- One side of a parallelogram that keeps a sun tracker's shading beam at a constant angle.
- Joins two parallel pivots, 427 mm apart. This distance must match the arms opposite.
- At each pivot it swings in a gap 12.7 mm wide. Flanged plastic bushes, 10 mm outside, press in from both sides, 2.2 mm deep each.
- Near the pivot on the beam a spacer leaves 13 mm free on one side of the centreline at the lowest pose.
- The other pivot sits in a fork, whose tip is tied by a toe under the link, 33 to 43 mm from the pivot. In the same pose it leaves 11.5 mm free below the centreline.
- Load: a 100 N push on the ball, 254 mm from the beam's pivot, acts here over a lever of 94 mm at worst: 270 N, pull or push.
- Sun, rain and frost; slow swinging every day.
- The shop's tumbler takes pieces up to 300 mm long.
- 300 a year.

Pushed end to end, a long thin bar buckles before it yields, so buckling sizes this one. A strip of 6061, 20 × 4.76 mm, has I = 180 mm⁴ and buckles at π² × 69,000 × 180 / 427² = 670 N, some 2.5 times the load. At the eyes, 10 × 4.76 mm of metal is left, which sees only 6 MPa.

Half the width, 10 mm, stays within the 13 mm that the spacer leaves and the 11.5 mm that the toe leaves. The thickness holds both bush shanks, 4.4 mm together, and leaves 4 mm on either side in the gap for their flanges.

The outline is laser-cut, 10 mm longer than the pivots at each end. Both eyes are drilled and reamed in one jig, because their distance decides whether the beam keeps its angle. The bar is too long for the tumbler, so its edges get a 0.4 mm chamfer instead.

The part in CadQuery (millimetres):

```python
"""Lower link."""

from math import hypot
import cadquery as cq

PLATE = 4.76
EDGE_BREAK = 0.4  # chamfer on the outlines of pieces that are too long or too heavy to be tumbled
ARM_UP = 41
CROSSBAR_S = 425
LINK_W = 20
LINK_END = 10
BUSH_D = 10
LINK_L = hypot(CROSSBAR_S, ARM_UP)

link = (
    cq.Workplane("XY", origin=(-LINK_END, 0, 0))
    .box(LINK_L + 2 * LINK_END, LINK_W, PLATE, centered=(False, True, False))
    .edges("|Z")
    .fillet(1.5)
    .faces("<Z or >Z")
    .edges()
    .chamfer(EDGE_BREAK)
    .faces(">Z")
    .workplane(origin=(0, 0, 0))
    .pushPoints([(0, 0), (LINK_L, 0)])
    .hole(BUSH_D)
)

result = link
```
